The gland closes the rod end of a 250 bar hydraulic cylinder on an excavator grab, and guides and seals the rod. Datum: the barrel's end face.

- Barrel: 110.05 mm bore, 130 mm outside. A 10 mm oil port enters 42 mm inside the end face and must stay open when the piston is against the gland.
- Rod: 49.92 mm, chromed.
- A ring nut, M125 x 2 with an 80 mm bore and 24 mm long, holds the gland in. The nut has play and can't centre anything. Its housing is threaded to the same size.
- Seals to carry: U-cup 50 x 60 x 10, wiper ISO 6195 A 50 x 58 x 5, two guide strips 15 x 1.5, O-ring 103 x 4 with a 1.4 mm back-up ring.
- Outward force up to 241 kN.
- Mud on the rod. 150 a year.

Only the barrel's bore can centre the gland, so a pilot of 109.9 mm reaches into it. A flange of 122 mm, 8 mm thick, passes through the housing's thread and sits on the barrel's end. The nut bears on it over 6,660 mm², which is 36 MPa at 241 kN, so S355 is ample.

The first 12 mm of the nose are necked to 90 mm. Oil from the port then has a ring to flow in, even with the piston touching.

Inside, the two guide strips lie 30 mm apart between centres. The U-cup follows, then the wiper at the outer end. The bore is 50.5 mm, so the rod runs on the strips and never on steel. Outside, a groove 6.4 mm wide takes the O-ring and its back-up ring.

A tail of 78 mm passes through the nut and houses the wiper. Bore, grooves and pilot are turned in one chucking, which keeps the rod concentric with the barrel.

CAD program (CadQuery, mm):

```python
"""Gland. z = 0 is the nose's inner end, 48 mm inside the barrel's end face; z points outward, along the rod."""

import cadquery as cq

LEAD = 1  # lead-in chamfer of the bore, the pilot and the tail
BORE = 110
ROD_D = 50
BAND_W, BAND_T = 15, 1.5  # guide strips: width and thickness
GLAND_NOSE, GLAND_NECK, GLAND_FLANGE, GLAND_TAIL, GLAND_BORE = 48, (90, 12), (122, 8), (78, 24), 50.5
GLAND_RING = (17, 6.4, 103.6)
GUIDE_BANDS, ROD_SEAL = (5, 35), (56, 11, 60)
WIPER, WIPER_LIP = (72, 5, 58), (55.5, 8)  # ISO 6195 A: groove, and the lip's bore and height
GLAND_GROOVES = [*[(start, BAND_W, ROD_D + 2 * BAND_T) for start in GUIDE_BANDS], ROD_SEAL, WIPER]

(neck_d, neck_l), pilot = GLAND_NECK, BORE - 0.1
gland = (
    cq.Workplane("XY", origin=(0, 0, neck_l))
    .circle(pilot / 2)
    .extrude(GLAND_NOSE - neck_l)
    .faces("<Z")
    .edges()
    .chamfer(LEAD)
    .faces("<Z")
    .workplane()
    .circle(neck_d / 2)
    .extrude(neck_l)
    .faces(">Z")
    .workplane()
    .circle(GLAND_FLANGE[0] / 2)
    .extrude(GLAND_FLANGE[1])
    .faces(">Z")
    .workplane()
    .circle(GLAND_TAIL[0] / 2)
    .extrude(GLAND_TAIL[1])
    .faces(">Z")
    .edges()
    .chamfer(LEAD)
    .faces(">Z")
    .workplane()
    .hole(GLAND_BORE)
    .faces("<Z")
    .edges(cq.selectors.RadiusNthSelector(0))
    .chamfer(LEAD)
)

for start, width, diameter in [*GLAND_GROOVES, (WIPER[0], WIPER_LIP[1], WIPER_LIP[0])]:
    gland = gland.cut(cq.Workplane("XY", origin=(0, 0, start)).circle(diameter / 2).extrude(width))

ring_groove = (
    cq.Workplane("XY", origin=(0, 0, GLAND_RING[0]))
    .circle(BORE / 2)
    .circle(GLAND_RING[2] / 2)
    .extrude(GLAND_RING[1])
)

result = gland.cut(ring_groove)
```
